A drone's nylon hull swells and shrinks, while the metal brackets just inside its nose and tail stay put. We need pins that steady hull and bracket sideways yet let the hull slide 3.5 mm in and 3.5 mm out.

Measure from the hull's inner face. An M3 screw comes through the wall from outside and reaches up to 7 mm in. The bracket's near face is 4.5 mm away in the middle position. The nose bracket has blind bores of 5.2 mm, 12 mm deep; the tail bracket is a 3 mm sheet with 5.3 mm holes. The hull wall is 1.6 mm thick and soft, and must not be crushed.

Side load is 50 N at most on one pin, when a hard landing jolts the dock. Rain gets in here. Six per aircraft make 600 a year.

The pin is 5 mm across, so it slides in both the 5.2 and the 5.3 mm holes. A flange of 9 x 1 mm spreads the screw's clamping over the soft wall. With the flange taking 1 mm of the 4.5 mm gap, exactly 3.5 mm remain for the hull to move inward.

It is 13 mm long from the wall. With the hull 3.5 mm out, 5 mm still stand in the nose bore, and the tip still passes right through the tail sheet. With the hull fully in, the pin just fills the 12 mm bore.

The M3 thread is 8 mm deep and leaves a 1 mm wall. Even with the hull out, 50 N at 9.5 mm on that hollow section gives 475 / 10.7 = 44 MPa.

I turn it from 303 stainless steel, which machines freely and doesn't rust fast to the bracket. A 0.5 mm chamfer helps it into its hole.

The part in build123d (millimetres):

```python
"""Guide pin. z = 0 lies on the hull's wall, to which a screw from outside clamps it"""

from build123d import *

DOWN = (Align.CENTER, Align.CENTER, Align.MAX)
CUT = Mode.SUBTRACT
PITCH = {3: 0.5, 4: 0.7, 5: 0.8}
TAP_DRILL = {3: 2.5, 4: 3.3, 5: 4.2}
GUIDE_D = 5
GUIDE_L = 13
GUIDE_FLANGE_D = 9
GUIDE_FLANGE_T = 1
GUIDE_THREAD = 8
FLIP = Rot(180, 0, 0)
GUIDE_OUTSIDE = [(GUIDE_D / 2 - 0.5, GUIDE_L), (GUIDE_D / 2, GUIDE_L - 0.5), (GUIDE_D / 2, GUIDE_FLANGE_T), (GUIDE_FLANGE_D / 2, GUIDE_FLANGE_T), (GUIDE_FLANGE_D / 2, 0)]


def tapped(places, size, depth):
    """Cuts blind threads down from the places, with the tap drill's run-out."""
    with Locations(*places):
        Cylinder(size / 2, depth, align=DOWN, mode=CUT)
        Cylinder(TAP_DRILL[size] / 2, depth + 3 * PITCH[size], align=DOWN, mode=CUT)


def turned(profile):
    """A piece about z from its half section (radius, z)."""
    with BuildPart() as piece:
        with BuildSketch(Plane.XZ):
            Polygon(*profile, align=None)
        revolve(axis=Axis.Z)
    return piece.part


with BuildPart() as pin:
    add(turned([(0, GUIDE_L)] + GUIDE_OUTSIDE + [(0, 0)]))
    tapped([FLIP], 3, GUIDE_THREAD)

result = pin.part
```
